Each free wheel of a tracked carrier turns on two 6204 bearings (20 x 47 x 14), and something must keep their inner rings apart. The outer rings sit against circlips in a 47 mm bore, 32 apart, and the inner rings must match that so the balls aren't loaded sideways.

A fixed 20 mm axle goes through, and its nuts are tightened to 100 N m on M16; the whole clamp passes through the inner rings and your part. The shoulder against a 6204's inner ring should be 25.6 to 28.6 across.

The wheel is assembled on the bench, seals and all, long before the axle is pushed through blind. The axle's tip is 13 mm across; 26 mm behind it the M16 thread steps up to the 20 mm shank, with a 0.5 mm chamfer. Your part mustn't have dropped out of its reach by then. 3,600 a year.

Clamp force first: 100 N m on M16 gives about 100 / (0.2 x 0.016) = 31 kN. A sleeve of 28 outside and 20.2 bore stays within the bearing's shoulder limits and slides over the axle. Its 0.5 mm chamfers and the 1 mm corner of the bearing's bore leave a contact from 22 to 27 across, or 192 mm², so it bears 162 MPa. In S355 that leaves a factor of 2.2.

The length is 32, equal to the outer rings' spacing. The second end is faced to within 0.05, because any error would load the balls sideways.

A loose sleeve would drop onto the circlips, out of the tip's reach. A collar 46 across and 5 wide, in the middle, lets it sink only 0.5 mm. The axle's tip has a radius of 6.5 and the sleeve's bore 10.1, so it still enters with 3.1 mm to spare. The step up to the shank has an edge radius of 9.5, and the sleeve's chamfered mouth reaches 10.1 above the axle's middle, so the step's chamfer enters and lifts the sleeve into line. A collar of 42 would let the tip in too, but the thread would leave the sleeve 2.1 mm low, where its mouth reaches only 8.5: the step would strike the sleeve's end and the axle would stop there. The sleeve stands still while the hub turns; with its 0.1 mm of play on the axle, the collar clears the bore by 0.4 mm.

It is turned from thick tube, collar included, and zinc plated.

CAD program (OpenSCAD, mm):

```openscad
/*
Bearing spacer. Until the axle is in, the collar lies in the hub's bore and
holds the spacer where the axle's tip finds it.
*/

$fn = 96;

BEARING_GAP = 32;  // between the two bearings of a wheel
SPACER_D = 28;  // within the 6204's abutment of 25.6 to 28.6
SPACER_BORE = 20.2;
CENTRING_D = 46;  // collar on the spacer between the bearings
CENTRING_W = 5;
LEAD_IN = 0.5;

// half section of the tube, chamfered at both ends, inside and out
module spacer_profile(length, outside = SPACER_D, bore = SPACER_BORE) {
    ri = bore / 2;
    ro = outside / 2;
    polygon([
        [ri + LEAD_IN, 0],
        [ro - LEAD_IN, 0],
        [ro, LEAD_IN],
        [ro, length - LEAD_IN],
        [ro - LEAD_IN, length],
        [ri + LEAD_IN, length],
        [ri, length - LEAD_IN],
        [ri, LEAD_IN]
    ]);
}

// half section of the collar, rooted in the middle of the tube's wall
module collar_profile() {
    root = (SPACER_D + SPACER_BORE) / 4;
    r = CENTRING_D / 2;
    h = CENTRING_W / 2;
    polygon([
        [root, -h],
        [r - LEAD_IN, -h],
        [r, -h + LEAD_IN],
        [r, h - LEAD_IN],
        [r - LEAD_IN, h],
        [root, h]
    ]);
}

rotate_extrude()
    union() {
        spacer_profile(BEARING_GAP);
        translate([0, BEARING_GAP / 2]) collar_profile();
    }
```
